In a robot's wrist this piece joins the reducer that turns the tool to the wrist body, and guides the shaft that drives it. Datum is the wrist's lower face, which has a 74 mm bore, 8 mm deep, and six M4 tapped holes on an 85 mm circle. The reducer's pilot is 40 mm across and 2 mm high, with six M4 screws on 63 mm; its pilot shoulder lies 8 mm below the datum. A nose round the reducer, 95 mm outside and 72 inside, holds its grease. The screws into the wrist pass through the nose and clamp it against this piece, where an O-ring in a recess 78 mm across seals on the lower face. The shaft runs in a ball bearing, 26 mm outside and 8 wide, from 2 mm above to 6 mm below the datum. Above it comes a lip seal, 24 outside and 7 wide, that keeps the reducer's grease in. A 26 mm tube round the shaft starts 12 mm above the datum. A push on the tool tilts the joint with up to 80 N m. 500 a year.

Everything here sits on one axis, so it is a turned part. 6061 keeps the wrist light.

A flange 102 mm across and 8 mm thick lies between wrist and reducer. A 74 mm pilot, 6 mm long, centres it in the wrist. Above that, a 36 mm neck reaches up to hold the tube in a bore 10 mm deep.

From the flange side the bores step down: 40 mm for the reducer's pilot, 26 for the bearing, 24 for the seal. Each part goes in from that end, and one chucking bores all three, so shaft and reducer share an axis. A 2 mm web with an 18 mm hole separates seal and tube.

The reducer's screws need threads in aluminium, so these run 14 mm deep, on through the pilot. That opens a way from the grease into the wrist, so the screws go in with thread locker, which seals it. Under 80 N m the most loaded screw sees 4 × 80 / (6 × 0.063) = 850 N, little for an M4. Six plain 4.5 mm holes pass the screws into the wrist.

CAD program (FreeCAD, mm):

```python
"""J6 adapter, drawn upside down: z = 0 is the neck's upper end, z runs down toward the reducer, and the wrist's lower face lies at z = 22."""

import math
import FreeCAD as App
import Part
from FreeCAD import Vector


def ring(pcd, count, first=0.0):
    return spokes(pcd, [first + 360 * k / count for k in range(count)])


def spokes(pcd, angles):
    return [(pcd / 2 * math.cos(math.radians(a)), pcd / 2 * math.sin(math.radians(a))) for a in angles]


PLAY = 0.04
CHAMFER = 0.5
NOSE_SCREWS = ring(85, 6)
J6_CASE_SCREWS = ring(63, 6, 30)
J6_SEAL = (14, 24, 7)
CAM_BEARING = (10, 26, 8)
ADAPTER_NECK, ADAPTER_L = 22, 30

# Each step is (diameter, z at which it ends)
OUTSIDE = [(36, 16), (74 - PLAY, ADAPTER_NECK), (102, ADAPTER_L)]
INSIDE = [(26, 10), (18, 12), (J6_SEAL[1], 20), (CAM_BEARING[1], 28), (40, ADAPTER_L)]


def spun(points):
    """The solid that a closed (radius, z) polygon sweeps round z."""
    outline = [Vector(r, 0, z) for r, z in points]
    face = Part.Face(Part.makePolygon(outline + outline[:1]))
    return face.revolve(Vector(0, 0, 0), Vector(0, 0, 1), 360)


def flank(steps, size, inner=False):
    """(radius, z) along the outside or the bore of a round piece, with a chamfer on each free corner."""
    sign, points, start = -1 if inner else 1, [], 0
    for k, (d, end) in enumerate(steps):
        for z, j, along in ((start, k - 1, 1), (end, k + 1, -1)):
            free = not 0 <= j < len(steps) or sign * (d - steps[j][0]) > 0
            points += [(d / 2 - sign * size, z), (d / 2, z + along * size)][::along] if free else [(d / 2, z)]
        start = end
    return points


def holes(spots, d, depth):
    """Drills for through holes from the top face, 1 mm longer than the hole at each end."""
    return [Part.makeCylinder(d / 2, depth + 2, Vector(x, y, ADAPTER_L - depth - 1)) for x, y in spots]


piece = spun(flank(INSIDE, CHAMFER, inner=True) + flank(OUTSIDE, CHAMFER)[::-1])
result = piece.cut(holes(NOSE_SCREWS, 4.5, 8) + holes(J6_CASE_SCREWS, 4, 14))
Part.show(result)
```
